A reduction wheel in a flat servo has to turn round a fixed hood, 6.8 mm across, that fills the space on its own axis up to 3.45 above the underside of the wheel's teeth. It is driven by a pinion of 12 teeth, module 0.3, 20°, shifted +0.5, on an axis 9.0 away, with teeth from −0.2 to 1.3. It passes 0.40 N m at stall to a coaxial pinion above the hood, whose ten stub teeth, module 0.4, 25°, shifted +0.5, are cut to a 4.0 pitch circle and stand from 3.65 to 5.25. On the axis 9.0 away, another pinion, 6.8 across, starts at 1.5, and a large wheel passes overhead at 5.5. The speed is 990 rpm in grease; 5,000 a year.

With a hood on the axis, the teeth and the driven pinion cannot lie in one plane. The wheel becomes a cup: teeth at the rim below, hub in the roof above.

The centre distance gives 2 × 9 / 0.3 − 12 = 48 teeth, 14.7 over the tips. They carry 400 / 7.2 = 56 N, for which 1.2 mm of width is chosen.

The cup is 9.6 outside and 7.4 inside. That leaves 0.3 mm round the hood, 0.8 mm to the neighbouring pinion and a wall of 1.1 mm. At 5.25 high it passes 0.25 mm under the large wheel.

The roof is 1.4 thick and broached with a toothed hole, tight on the flanks of the pinion's stub and countersunk where the stub enters. The part is bored and parted from 16MnCr5 bar, turned over for its hub, broached and hobbed. Only the toothed rim is case-hardened, so the pressed hub stays tough.

The model, in FreeCAD:

```python
"""Second wheel."""

import math

import FreeCAD as App
import Part
from FreeCAD import Vector

UPPER_JOINT_Z = 18.1
SPIGOT_H = 0.9
LEAD_IN = 0.2
SHIFT, PINION_ADDENDUM = 0.5, 0.8


class Gear:
    def __init__(self, module, teeth, shift, addendum, angle, thinning=0.015):
        self.module = module
        self.teeth = teeth
        self.shift = shift
        self.addendum = addendum
        self.angle = angle
        self.thinning = thinning

    @property
    def pitch_d(self):
        return self.module * self.teeth

    @property
    def tip_d(self):
        return self.pitch_d + 2 * self.module * (self.addendum + self.shift)

    @property
    def root_d(self):
        return self.pitch_d - 2 * self.module * (1.25 - self.shift)


WHEEL_2 = Gear(0.3, 48, -SHIFT, 1, angle=20)
PINION_2 = Gear(0.4, 10, SHIFT, PINION_ADDENDUM, angle=25)
WHEEL_1_W = 0.9
WHEEL_2_W = 1.2
OUTPUT_W = 3.6
GAP = 0.15
THRUST = 0.2
END_PLAY = 0.1
PRESS = 0.02
STUB_RELIEF = 0.08
SOCKET_MOUTH = 0.1
DECK_Z = 16.2
WHEEL_1_Z = DECK_Z + THRUST
WHEEL_2_Z = WHEEL_1_Z + WHEEL_1_W + THRUST
OUTPUT_Z = UPPER_JOINT_Z + SPIGOT_H + GAP
WHEEL_3_Z = OUTPUT_Z + OUTPUT_W + END_PLAY + GAP
CUP_D = 9.6
CUP_BORE_D = 7.4
CUP_ROOF_T = 1.4
CUP_TOP_Z = WHEEL_3_Z - GAP - END_PLAY


def polar(r, angle):
    return Vector(r * math.cos(math.radians(angle)), r * math.sin(math.radians(angle)), 0)


def spline(points):
    curve = Part.BSplineCurve()
    curve.interpolate(points)
    return curve.toShape()


def arc(r, start, end):
    return Part.makeCircle(r, Vector(0, 0, 0), Vector(0, 0, 1), start, end)


def gear_outline(gear, tip_d=None, root_d=None):
    """Involute teeth, one of them centred on +x."""
    angle, pitch_r = math.radians(gear.angle), gear.pitch_d / 2
    base_r, tip_r, root_r = pitch_r * math.cos(angle), (tip_d or gear.tip_d) / 2, (root_d or gear.root_d) / 2
    thickness = gear.module * (math.pi / 2 + 2 * gear.shift * math.tan(angle)) - gear.thinning
    roll = max(pitch_r * math.sin(angle) - gear.module * (1 - gear.shift) / math.sin(angle), 0)
    form_r = math.hypot(base_r, roll)

    def half_tooth(r):
        slant = math.acos(min(base_r / r, 1))
        return math.degrees(thickness / gear.pitch_d + math.tan(angle) - angle - math.tan(slant) + slant)

    step = 360 / gear.teeth
    flank = [(r, half_tooth(r)) for r in (form_r + (tip_r - form_r) * f for f in (0, 0.15, 0.4, 0.7, 1))]
    foot = flank[0][1] + math.degrees((form_r - root_r) * math.tan(angle) / root_r)
    edges = []
    for middle in (k * step for k in range(gear.teeth)):
        rising = [polar(r, middle - half) for r, half in flank]
        falling = [polar(r, middle + half) for r, half in reversed(flank)]
        edges += [
            Part.makeLine(polar(root_r, middle - foot), rising[0]),
            spline(rising),
            arc(tip_r, middle - flank[-1][1], middle + flank[-1][1]),
            spline(falling),
            Part.makeLine(falling[-1], polar(root_r, middle + foot)),
            arc(root_r, middle + foot, middle + step - foot),
        ]
    return Part.Face(Part.Wire(edges))


def socket_outline(pinion):
    """The broached hole in a wheel: tight on the flanks of its pinion's stub teeth, clear of their roots."""
    socket = Gear(pinion.module, pinion.teeth, pinion.shift, pinion.addendum, pinion.angle, pinion.thinning + PRESS)
    return gear_outline(socket, pinion.pitch_d - PRESS, pinion.root_d + 2 * STUB_RELIEF)


height, mouth_r = CUP_TOP_Z - WHEEL_2_Z, (PINION_2.pitch_d + SOCKET_MOUTH) / 2
cup = Part.makeCylinder(CUP_D / 2, height)
cup = cup.makeChamfer(LEAD_IN, [e for e in cup.Edges if e.CenterOfMass.z > height - 0.01])

wheel = gear_outline(WHEEL_2).extrude(Vector(0, 0, WHEEL_2_W))
wheel = wheel.fuse(cup).removeSplitter()
wheel = wheel.cut(Part.makeCylinder(CUP_BORE_D / 2, height - CUP_ROOF_T))
wheel = wheel.cut(socket_outline(PINION_2).extrude(Vector(0, 0, height)))
wheel = wheel.cut(Part.makeCone(0, mouth_r, mouth_r, Vector(0, 0, height - mouth_r)))

result = wheel
Part.show(result)
```
